The operator sets and reads a load bank at this panel, outdoors and often in gloves.
- It covers a wall opening of 250 x 380 mm, and everything behind the panel must pass through that opening. A foam gasket round it, 308 x 428 mm outside, is squeezed from 3 to 2 mm.
- From the opening's middle, the wall has M5 threads at (±138, 0), (±138, ±201) and (0, ±201) mm.
- Carry one meter, 96 x 96 mm in front, with a 92 mm square cutout.
- Carry seven devices with 22 mm barrels: emergency stop with a 40 mm mushroom, fan button, master button, selector, data socket and two lamps. Their back nuts are 27 mm across flats.
- Carry nine snap-in rocker switches, cutout 19.2 x 12.9 mm, with boots of 24 x 18 mm.
- The stop must be easy to hit without touching anything else.
- 200 a year.

The gasket sets the outline: 310 x 430 mm covers it with 1 mm to spare all round. Eight 5.5 mm holes match the wall. The sheet is 2 mm S235, laser cut flat and powder coated.

The layout reads from top to bottom. The meter is at the upper left, centred at (-55, 115). The emergency stop is alone at the upper right, at (70, 140), with 57 mm between its mushroom and the meter and about 35 mm to the nearest lamp. The lamps sit below it, at (45, 75) and (95, 75).

Selector, fan button, master button and data socket form a row at height 5, 60 mm apart, which leaves room for fingers in front and for a spanner on the nuts behind.

The nine rockers stand upright in three rows of three, 60 mm apart across and 45 mm down. Between boots that leaves 42 and 21 mm, enough for a gloved finger. All cutouts lie within the wall's opening, so the wired panel goes in and comes out whole.

The part in FreeCAD (millimetres):

```python
"""Control panel."""

import FreeCAD as App
import Part
from FreeCAD import Vector

STOUT = 2
CLEARANCE = {3: 3.2, 4: 4.5, 5: 5.5, 6: 7, 8: 9, 10: 10.5, 12: 13.5, 16: 17, 22: 22.5}
PANEL = (310, 430)
PANEL_R = 3
PANEL_SCREWS = (276, 201)
METER_CUTOUT = 92
METER_AT = (-55, 115)
STOP_AT, LAMPS_AT = (70, 140), ((45, 75), (95, 75))
BUTTON_V = 5
BUTTON_PITCH = 60
ROCKER_CUTOUT = (19.2, 12.9)
ROCKER_PITCH = (60, 45)
ROCKER_V = -105


def grid(across, up, columns=2, rows=2):
    return [((i - (columns - 1) / 2) * across, (j - (rows - 1) / 2) * up) for j in range(rows) for i in range(columns)]


def cutout(at, across, up):
    """A rectangular cutter through the panel, centred on a point."""
    return Part.makeBox(across, up, STOUT + 2, Vector(at[0] - across / 2, at[1] - up / 2, -STOUT - 1))


def hole(at, diameter):
    """A round cutter through the panel."""
    return Part.makeCylinder(diameter / 2, STOUT + 2, Vector(at[0], at[1], -STOUT - 1))


PANEL_HOLES = grid(*PANEL_SCREWS, 2, 3) + grid(0, 2 * PANEL_SCREWS[1], 1, 2)
SELECTOR, FAN_BUTTON, MASTER_BUTTON, SERIAL_SOCKET = [(u, v + BUTTON_V) for u, v in grid(BUTTON_PITCH, 0, 4, 1)]
POWER_LAMP, FAULT_LAMP = LAMPS_AT
PANEL_DEVICES = [STOP_AT, FAN_BUTTON, MASTER_BUTTON, SELECTOR, SERIAL_SOCKET, POWER_LAMP, FAULT_LAMP]
ROCKERS = [(u, v + ROCKER_V) for u, v in grid(*ROCKER_PITCH, 3, 3)]

piece = Part.makeBox(PANEL[0], PANEL[1], STOUT, Vector(-PANEL[0] / 2, -PANEL[1] / 2, -STOUT))
corners = [e for e in piece.Edges if e.BoundBox.ZLength > STOUT / 2]
piece = piece.makeFillet(PANEL_R, corners)

cutters = [cutout(METER_AT, METER_CUTOUT, METER_CUTOUT)]  # cutout for a 96 meter
cutters += [cutout(at, ROCKER_CUTOUT[1], ROCKER_CUTOUT[0]) for at in ROCKERS]  # rockers stand upright
cutters += [hole(at, CLEARANCE[22]) for at in PANEL_DEVICES]  # 22 mm holes
cutters += [hole(at, CLEARANCE[5]) for at in PANEL_HOLES]

result = piece.cut(cutters)
Part.show(result)
```
